Five leads run side by side through the base of a camera head and on into a moving coil. They must be anchored, so that a tug during service never reaches the coil.

- In order, the leads are 1.8, 2.8, 3.5, 1.8 and 1.8 mm thick, touching one another on a flat metal face. The row is centred.
- That face has two M3 threads, 29 mm apart, on a line across the leads. It extends 19 mm each side of centre and 12 mm along the leads.
- Every lead must be gripped, the thin ones too, and none crushed: two carry video.
- The fitter must be able to open it with a hexagon key.
- Dry indoor use, 150 a year.

A flat bar would sit on the 3.5 mm lead and leave the 1.8 mm ones loose. The roof is therefore stepped: above each lead it stands at nine tenths of that lead's thickness. Each is squeezed by 10 percent, and the legs of the bridge meet the metal before the video lines can be crushed. The step over the thickest lead is 0.4 mm wider than that lead.

The bridge is 22.5 mm long, 8 mm wide and 6 mm high, which leaves 2.85 mm over the thickest lead. Ears 2.5 mm thick carry the two screws, and the whole clamp is 37 mm long.

The screw holes are alike at both ends, so the clamp also goes on turned end for end. It then presses the 2.8 mm lead down to 1.62 mm and leaves one video line loose under a 2.52 mm step. A dimple 3 mm wide and 0.5 mm deep therefore marks the top of the bridge, over the leg nearer the 2.8 mm lead. The fitting sheet must say that the dimple goes on that lead's side.

It is printed in PA12 powder, standing on its side. The stepped profile then lies in every layer and comes out sharp, and nylon has no edge that cuts a jacket. But powder printing holds only about 0.3 mm either way, and the squeeze on a 1.8 mm lead is 0.18 mm: a clamp straight from the printer may leave the thin leads loose, or press the video lines to 1.32 mm. Each one is therefore gauged on a flat plate before it is fitted. Under the steps for the 1.8 mm leads a 1.5 mm pin must pass and a 1.7 mm pin must not. A clamp that lets the 1.7 mm pin through is rubbed down on abrasive paper, laid on the plate, until it stops that pin. One that stops the 1.5 mm pin is scrapped, so each order includes spares.

CAD program (build123d, mm):

```python
"""Cable clamp. Its stepped roof squeezes each lead of the harness."""

from itertools import accumulate
from build123d import *

CLAMP_SIZE, CLAMP_SCREWS, CLAMP_EAR, CLAMP_BRIDGE, CLAMP_SQUEEZE = (8, 37, 6), 29, 2.5, 22.5, 0.1
MARK_D, MARK_DEPTH = 3, 0.5  # dimple that shows which way round the clamp goes
HARNESS = {"bus": 1.8, "power": 2.8, "lan": 3.5, "sdi": 1.8, "genlock": 1.8}  # diameters of the leads, which lie side by side
CLEAR = {2: 2.4, 3: 3.4, 4: 4.5, 6: 6.6}
RIBBON_WIDTH = sum(HARNESS.values())
LANES = {name: edge - (d + RIBBON_WIDTH) / 2 for (name, d), edge in zip(HARNESS.items(), accumulate(HARNESS.values()))}
UP = (Align.CENTER, Align.CENTER, Align.MIN)
DOWN = (Align.CENTER, Align.CENTER, Align.MAX)

width, length, height = CLAMP_SIZE
with BuildPart() as clamp:
    with BuildSketch():
        SlotOverall(length, width, rotation=90)
    extrude(amount=CLAMP_EAR)
    Box(width, CLAMP_BRIDGE, height, align=UP)
    for name, d in HARNESS.items():
        with Locations((0, LANES[name])):
            Box(width, d + 0.4, d * (1 - CLAMP_SQUEEZE), align=UP, mode=Mode.SUBTRACT)
    with GridLocations(0, CLAMP_SCREWS, 1, 2):
        Hole(CLEAR[3] / 2)
    with Locations((0, -(CLAMP_BRIDGE + RIBBON_WIDTH) / 4, height)):  # over the leg on the power lead's side
        Cylinder(MARK_D / 2, MARK_DEPTH, align=DOWN, mode=Mode.SUBTRACT)

result = clamp.part
```
